A printer's vertical carriage needs a base that joins its guide, its arm and its drive. Datum: mast centre line at the arm's mid-height; x to the right as seen from behind, z up.
- Behind it: two guide blocks, 44 x 77.5 mm, centres x 20, z -48.25 and 44.25, each with four M5 threads on 32 x 36 mm, 6 mm deep.
- In front: an arm 80 mm high. Its M8 screws come from the front at x -170 and -30, z ±20.
- Also behind: four drive pillars with M8 screws at x -190 and -150, z -28 and 32.
- An M8 x 1 switch at x -19, z 56, looks backward.
- Rubber buffers of 20 mm stop it at both ends of travel. They stand at x 6, centred 10 mm in front of the guide blocks' faces.
- Load: 70 N m in its own plane, 500 N vertically.
- 50 a year.

Everything bolts to two parallel faces, so this is one milled plate of 6061, 250 x 170 mm.

Thread length sets the thickness, not strength. The arm's M8 screws want about 14 mm of aluminium, so the plate is 15 mm. Even where it is only 80 mm high, across two screw holes, 70 N m makes less than 7 MPa.

Four of the eight guide screws lie under the arm. All eight heads therefore sink into counterbores 8 mm deep, which leaves the arm a flat seat.

Top and bottom edges are flush with the ends of the guide blocks. The buffers then hit the plate's edge and never the blocks, and no travel is lost.

The switch has its own fine thread, 16 mm above the arm's upper edge, where it can be reached. The outline's corners have a 6 mm radius for the cutter.

The model, in CadQuery:

```python
"""Carriage plate. x and z are the brief's; y = 0 is the rear face, on the guide blocks, and y points forward to the arm."""

import cadquery as cq

BOTH = (-1, 1)
CLEAR = {3: 3.4, 4: 4.5, 5: 5.5, 6: 6.6, 8: 9, 10: 11}
COUNTERBORE = {3: 6.5, 4: 8, 5: 10, 6: 11, 8: 14}
GRID = 40
GUIDE_BLOCK = (44, 77.5)
GUIDE_HOLES = (32, 36)
BLOCK_Z = (-48.25, 44.25)
CARRIAGE_PLATE = 15
PLATE_Z = [z + s * GUIDE_BLOCK[1] / 2 for s, z in zip(BOTH, BLOCK_Z)]
TOP_SWITCH = (-19, 56)
ARM_SCREWS = [(x, s * GRID / 2) for x in (-170, -30) for s in BOTH]  # the arm has one sideways setting
SPACERS = [(x, z) for x in (-190, -150) for z in (-28, 32)]  # threads for the drive pillars' screws


def corners(across, up, centre=(0, 0)):
    return [(centre[0] + s * across / 2, centre[1] + t * up / 2) for s in BOTH for t in BOTH]


BLOCK_SCREWS = [spot for z in BLOCK_Z for spot in corners(*GUIDE_HOLES, (GRID / 2, z))]

outline = [
    (-200, GRID),
    (-200, -GRID),
    (-150, -GRID),
    (-140, -56),
    (-10, -56),
    (-10, PLATE_Z[0]),
    (50, PLATE_Z[0]),
    (50, PLATE_Z[1]),
    (-32, PLATE_Z[1]),
    (-32, GRID),
]

plate = (
    cq.Workplane("XZ", origin=(0, CARRIAGE_PLATE, 0))
    .polyline(outline)
    .close()
    .extrude(CARRIAGE_PLATE)
    .edges("|Y")
    .fillet(6)
    .pushPoints(BLOCK_SCREWS)
    .circle(CLEAR[5] / 2)
    .cutBlind(CARRIAGE_PLATE)
    .pushPoints(BLOCK_SCREWS)
    .circle(COUNTERBORE[5] / 2)
    .cutBlind(8)
    .pushPoints([*ARM_SCREWS, *SPACERS, TOP_SWITCH])
    .circle(8 / 2)
    .cutBlind(CARRIAGE_PLATE)
)

result = plate
```
